Two of these parts form the ends of a sliding cage that hangs a suction pad from a greased 50 mm square steel tube with 7.5 mm corner radii; the operator slides it by hand, then locks it with a screw that presses on the tube's front face. From the tube's axis, the pad's carrier plate lies 47.9 mm down, a front plate sits 26.8 to 39.5 mm ahead and ends 32.5 mm up, and a back plate sits 34.7 to 39.5 mm behind and ends 42 mm up, both between the two cheeks. The cage carries 1.6 kN, and 240 parts are needed a year.

One plate with a square window does both jobs: it hangs on the tube and guides the cage. I laser-cut it from 6.35 mm S235 and weld it to the carrier and to both plates.

The window is 51.5 mm square. The 1.5 mm of play takes up the tube's tolerance, weld distortion and the paint. It all lies below and in front, so the window's top rests on the tube and the screw pulls its rear edge tight. The window's corners have a 4 mm radius, less than the tube's 7.5 mm, so they never ride on it. The window is painted with the rest of the cage.

The strip over the tube is 13 mm deep at the middle: 792 N × 51.5 mm / 8 over 179 mm³ is 28 MPa. The top edge slopes from 42 mm at the back to 34 mm in front, to follow the two plates. The sides stand 1.5 mm beyond them as a ledge for the weld.

The part in CadQuery (millimetres):

```python
"""Slider cheek. Hangs on the beam's top; the clamp screw draws the window's rear edge against the beam."""

import cadquery as cq

T5 = 4.76
T6 = 6.35
T8 = 7.94
BEAM = 50
BEAM_Z = 80
WINDOW, WINDOW_R = BEAM + 1.5, 4  # room for the tube's tolerance, the cut, the welds and the paint
MAT_Z = 3
MAT_T = 2
FLANGE_GAP = 3
CLAMP_Z = MAT_Z + MAT_T
PLATE_Z = CLAMP_Z + T5 + FLANGE_GAP
PLATE_TOP = PLATE_Z + T8
ROCK_GAP = 5.1
CARRIER_Z = PLATE_TOP + ROCK_GAP
CARRIER_TOP = CARRIER_Z + T6
SLIDER_W = 82
SLIDER_FRONT = 34
SLIDER_BACK = 42
SLIDER_FOOT = CARRIER_TOP - BEAM_Z

half, play = SLIDER_W / 2, (WINDOW - BEAM) / 2
window = (
    cq.Workplane("XY", origin=(-play, -play, 0))
    .rect(WINDOW, WINDOW)
    .extrude(T6)
    .edges("|Z")
    .fillet(WINDOW_R)
)
result = (
    cq.Workplane("XY")
    .polyline([(-half, SLIDER_FOOT), (half, SLIDER_FOOT), (half, SLIDER_BACK), (-half, SLIDER_FRONT)])
    .close()
    .extrude(T6)
    .edges("|Z")
    .edges("not <Y")
    .fillet(5)
    .cut(window)
)
```
